- Front end of a sliding ultrasonic probe that is pressed on steel walls. It must hold the transducer's face 0.3 mm off the wall and fill that gap with gel, free of air.
- Datum: the carrier's front face, with z toward the wall and +y up.
- Carrier: 17.5 mm outside, with a recess 16 mm across and 2 deep.
- Transducer: 11 mm across, its face at z = 7.2.
- Gel arrives at y = 6.9, z = −2 from a 2 mm tube, at up to 0.4 bar.
- The carrier is keyed, so up stays up.
- Contact force 6 to 11 N, on rough, rusty or painted walls.
- At assembly a 17.9 mm guide is slid over it from the front; stay within that.
- 25 a year.

The nose rubs on rough steel and stays wet with gel, so it is turned from 303 stainless. Its rim ends at z = 7.5, which sets the 0.3 mm film.

A 15.96 mm spigot locates it in the carrier. Gel enters a gallery 14.6 mm wide, which narrows to an 11.9 mm throat round the transducer. At the front, an 11.1 mm lip leaves only 0.05 mm all round, so little gel escapes there.

One flute at the top, milled 2 mm deep with a 3 mm cutter, opens that lip over a width of about 2 mm. Most of the gel therefore starts at the top of the face and crosses it downward. A notch at the bottom, 3 mm wide and 0.3 deep, lets the air out ahead of it. Without the notch the rim would trap a bubble under the transducer.

Outside, a cone falls from 17.5 to 13 mm, so the rim finds a flat spot more easily on an uneven wall.

CAD program (build123d, mm):

```python
"""Probe nose. An irrigated shoe. Its rim lands on the wall and holds the transducer's face one film of gel off it. The gel leaves the gallery
by one flute at the top, crosses the face, and drives the air ahead of it out through the notch at the bottom."""

from build123d import *

CARRIER_D = 17.5
CARRIER_BORE = 16
NOSE_SPIGOT, NOSE_FIT, NOSE_CONE, NOSE_L, NOSE_TIP, NOSE_EDGE = 2, CARRIER_BORE - 0.04, 4.5, 7.5, 13, 0.15
NOSE_GALLERY, NOSE_THROAT, NOSE_LIP, NOSE_LAND = 14.6, 11.9, 11.1, 1.2
NOSE_INSIDE = [(NOSE_GALLERY, -NOSE_SPIGOT), (NOSE_GALLERY, 1), (NOSE_THROAT, NOSE_CONE - 0.5), (NOSE_THROAT, NOSE_L - NOSE_LAND - 0.4), (NOSE_LIP, NOSE_L - NOSE_LAND), (NOSE_LIP, NOSE_L)]
GEL_FILM, FLUTE_D, FLUTE_AT, FLUTE_L = 0.3, 3, 4.4, 2


def turned_part(*profile):
    """A solid of revolution about z, from (diameter, z) corners."""
    with BuildPart() as part:
        with BuildSketch(Plane.XZ):
            Polygon(*[(d / 2, z) for d, z in profile], align=None)
        revolve(axis=Axis.Z)
    return part.part


with BuildPart() as nose:
    add(turned_part((NOSE_FIT - 0.4, -NOSE_SPIGOT), (NOSE_FIT, 0.2 - NOSE_SPIGOT), (NOSE_FIT, 0), (CARRIER_D, 0), (CARRIER_D, 0.5), (NOSE_TIP, NOSE_CONE), (NOSE_TIP, NOSE_L - NOSE_EDGE),
                    (NOSE_TIP - 2 * NOSE_EDGE, NOSE_L), *reversed(NOSE_INSIDE)))
    with Locations((0, FLUTE_AT, NOSE_L)):
        Hole(FLUTE_D / 2, FLUTE_L)
    with Locations((0, 0, NOSE_L)):
        Box(FLUTE_D, NOSE_TIP, GEL_FILM, align=(Align.CENTER, Align.MAX, Align.MAX), mode=Mode.SUBTRACT)

result = nose.part
```
